Plain bush for an upright slide that runs dry at up to 1 m/s. Lengths count from the face of the housing body on which the bush's inner end rests.
- Shaft: aluminium tube, 11.95 mm before hard anodising and up to 12 mm after it.
- Block round the bush: bore 16.03 mm, 20 mm long in all. The first 1.6 mm is widened to 19.5 mm. The block is slit toward the back, and a screw can squeeze it.
- Running play after setting: 0.02 mm. Wear is taken up by the same screw.
- The bush must not travel along with the shaft.
- Load: 45 N across the shaft.
- No grease; some dust.
- 1,200 a year.

A bearing polymer with solid lubricant, worked like acetal, suits dry running on hard anodising. The pressure is 45 / (12 x 20) = 0.19 MPa, or 0.19 MPa m/s at full speed, against 0.34 allowed.

A closed bush couldn't follow the screw, so this one is slit by 2 mm along its whole length. Its bore is turned to 11.97 mm. On a shaft that the coat has brought to 12 mm it spreads a little; the 15.97 mm outside leaves room for that in the block. The screw then closes it to the running play. The slit faces the back, in line with the block's own, and gives dust a way out.

A flange of 19 x 1.5 mm lies in the block's recess, shut in by the body, so the bush can't travel. The wall is 2 mm. Lead-ins of 0.3 mm at both ends of the bore keep the shaft from shaving it during assembly.

CAD program (build123d, mm):

```python
"""Z liner. A flanged polymer bush; the flange lies on z = 0, and the slit, which also passes dirt, faces the back."""

from build123d import *

LEAD_IN = 0.3
SLIP = 0.03  # room on each side between bush and block, for the bush to spread
BLOCK_T = 20
Z_SHAFT_D = 11.95
Z_PLAY = 0.02
BLOCK_BORE_D = 16.03
Z_LINER_SLIT = 2
Z_LINER_ID, Z_LINER_OD = Z_SHAFT_D + Z_PLAY, BLOCK_BORE_D - 2 * SLIP
Z_FLANGE = (19, 1.5)


def rounded(corners, radius):
    """A face through these corners, rounded by one radius or by a radius for each."""
    radii = radius if isinstance(radius, list) else [radius] * len(corners)
    with BuildSketch() as sketch:
        with BuildLine():
            Polyline(*corners, close=True)
        make_face()
        for corner, r in zip(corners, radii):
            if r:
                fillet(sketch.vertices().sort_by_distance((*corner, 0))[0], r)
    return sketch.sketch


def turned(profile):
    """The half section (radius, z) of a round piece, ready to revolve about z."""
    return Plane.XZ * rounded(profile, 0)


bore, body, rim = Z_LINER_ID / 2, Z_LINER_OD / 2, Z_FLANGE[0] / 2
with BuildPart() as bush:
    revolve(turned([(bore + LEAD_IN, 0), (rim, 0), (rim, Z_FLANGE[1]), (body, Z_FLANGE[1]), (body, BLOCK_T - LEAD_IN), (body - LEAD_IN, BLOCK_T),
                    (bore + LEAD_IN, BLOCK_T), (bore, BLOCK_T - LEAD_IN), (bore, LEAD_IN)]), Axis.Z)
    Box(Z_LINER_SLIT, rim, BLOCK_T, align=(Align.CENTER, Align.MIN, Align.MIN), mode=Mode.SUBTRACT)

result = bush.part
```
